Design the core of a relay coil that makes 148 ampere-turns and pulls a small armature. Heights are from the yoke face on which the core stands.

- Yoke: 1.5 mm steel with a 3.1 mm hole. The case wall lies 0.75 mm behind it.
- Bobbin: bore 4.8 mm at the yoke, narrowing to 4.57 mm. Three small plastic studs on its far end, 3.2 mm from the axis, reach 13.29 mm and must be squeezed so that the bobbin cannot rattle.
- Armature: a flat steel plate with a nose 8 mm wide. It rocks 2.9° about an edge 9.1 mm from the core's axis, and comes to rest on the core at 14.3 mm, level with that edge.
- The armature must let go when the current stops.
- The yoke's bend varies, yet the resting height must hold.
- Needed: 2,000,000 a year.

A round pin with a broad head and a rivet tail is cold heading work, with almost no waste at two million a year. The steel is low in carbon, annealed so that it carries flux easily and lets go of it, then nickel plated.

The shank is 4.5 mm, close to what the bore admits. With the armature open, the air gap at the core's axis is 9.1 x sin 2.9° = 0.46 mm. I widen the pole to 8 mm, as wide as the armature's nose, which inside its chamfer gives the flux 45 mm² to cross the air instead of 16 mm². The head is 1 mm thick, so flux spreading from the shank still has π x 4.5 x 1 = 14 mm² of iron.

A pip, 2 mm across and 0.05 mm high, keeps the armature off the rest of the pole, so it does not stick.

The 3 mm tail is riveted behind the yoke to a head 0.5 mm high, which clears the case. The same stroke shortens the soft shank until pip and hinge edge are level, whatever the bend did.

CAD program (OpenSCAD, mm):

```openscad
// Core.

$fn = 96;

YOKE_T = 1.5;
YOKE_Z = 2;
HINGE_Z = 17.8;
CORE_D = 4.5;
POLE_D = 8;
POLE_H = 1;
TAIL_D = 3;
UPSET = [4.2, 0.5];  // diameter, height
PIP_D = 2;
PIP_H = 0.05;
POLE_CHAMFER = 0.2;
BOBBIN_Z = YOKE_Z + YOKE_T;
CORE_L = HINGE_Z - PIP_H - POLE_H - BOBBIN_Z;

neck = CORE_L;

module core() {
    top = neck + POLE_H;
    rotate_extrude()
        polygon([
            // upset
            [0, -YOKE_T - UPSET[1]],
            [UPSET[0] / 2, -YOKE_T - UPSET[1]],
            [UPSET[0] / 2, -YOKE_T],
            // tail
            [TAIL_D / 2, -YOKE_T],
            [TAIL_D / 2, 0],
            // core
            [CORE_D / 2, 0],
            [CORE_D / 2, neck],
            // pole
            [POLE_D / 2, neck],
            [POLE_D / 2, top - POLE_CHAMFER],
            [POLE_D / 2 - POLE_CHAMFER, top],
            // pip
            [PIP_D / 2, top],
            [PIP_D / 2, top + PIP_H],
            [0, top + PIP_H]
        ]);
}

core();
```
